What we need here is the rest on which a turner supports and slides the gouge. 3,000 a year.

It stands in an upright socket, 16 bore and 80 deep, whose mouth is 80 above the lathe's ways. A screw with a 5.5 dog point clamps it from the side, 13 below the mouth. The work's axis is 152 above the ways, and the supporting edge must adjust from 25 below that axis to 25 above it, with the clamp still on the post. The edge should be at least 130 long and stand ahead of the socket, so that it gets close to the wood. The forefinger runs along the user's side as a guide.

When the tool catches, 300 N comes down anywhere on the edge, as a blow.

A blow at the end of the edge is the case that counts, so I choose ductile iron, which bends before it breaks. The rest is sand-cast in one piece, the post turned and the top edge ground smooth, because the gouge would snag on a surface left as cast.

The edge is 150 mm long. 300 N at its end, 75 mm along and 20 mm ahead of the post, bends the post with 23.3 N·m. At 15.9 mm diameter that is 59 MPa. Put on suddenly, the load does twice that, 118 MPa, which is under half of the 250 MPa at which common ductile iron yields.

The post is 80 mm long and the edge 44 mm above its shoulder. Fully down, the edge is 124 mm above the ways, 28 mm under the axis. Raised to 32 mm over the axis, 20 mm of post is still in the socket and the clamp still meets it.

The bar is offset forward, with its far face 20 mm ahead of the post's centre. Its user's side has a hollow for the forefinger, and the web below tapers toward the post. The cast edge is soft and will want filing now and then.

CAD program (CadQuery, mm):

```python
"""Tool rest. z = 0 is the post's shoulder, 80 above the ways when fully down; +Y points to the work."""

import cadquery as cq

play = 0.1
post_d = 16
rest_len, rest_h, rest_bar_z, rest_bar_y, post_len = 150, 44, 19, (8, 20), 80


def pad(z, x0, x1, y0, y1, r):
    """A level outline with round corners, for a loft."""
    outline = cq.Sketch().rect(x1 - x0, y1 - y0).vertices().fillet(r)
    return outline.moved(cq.Location(cq.Vector((x0 + x1) / 2, (y0 + y1) / 2, z)))


post_outline = [(post_d - 2, -post_len), (post_d - play, 1 - post_len), (post_d - play, 0)]


def rest_head():
    near, far = rest_bar_y
    bar = (
        cq.Workplane("YZ")
        .moveTo(near, rest_bar_z + 3)
        .lineTo(near, rest_bar_z)
        .lineTo(far, rest_bar_z)
        .lineTo(far, rest_h)
        .lineTo(far - 3, rest_h)
        .lineTo(near + 1, rest_h - 4)
        .lineTo(near + 1, rest_h - 6)
        .threePointArc((near + 5, rest_bar_z + 11), (near, rest_bar_z + 3))  # finger groove
        .close()
        .extrude(rest_len / 2, both=True)
    )
    web = (
        cq.Workplane("XY")
        .placeSketch(
            pad(7, -9, 9, -5, 5, 2),
            pad(rest_bar_z, -rest_len / 2, rest_len / 2, near, far, 2),
        )
        .loft()
    )
    collar = cq.Workplane(obj=cq.Solid.makeCone(11, 11.5, 9))
    neck = (
        cq.Workplane("XY", origin=(0, 0, 9))
        .circle(11.5)
        .workplane(offset=rest_bar_z + 2 - 9)
        .center(0, near + 5)
        .circle(4.5)
        .loft()
    )
    return bar.union(web).union(collar).union(neck)


post = (
    cq.Workplane("XZ")
    .polyline([(0, -post_len), *[(d / 2, z) for d, z in post_outline], (0, 0)])
    .close()
    .revolve(360, (0, 0, 0), (0, 1, 0))
)

result = rest_head().union(post)
```
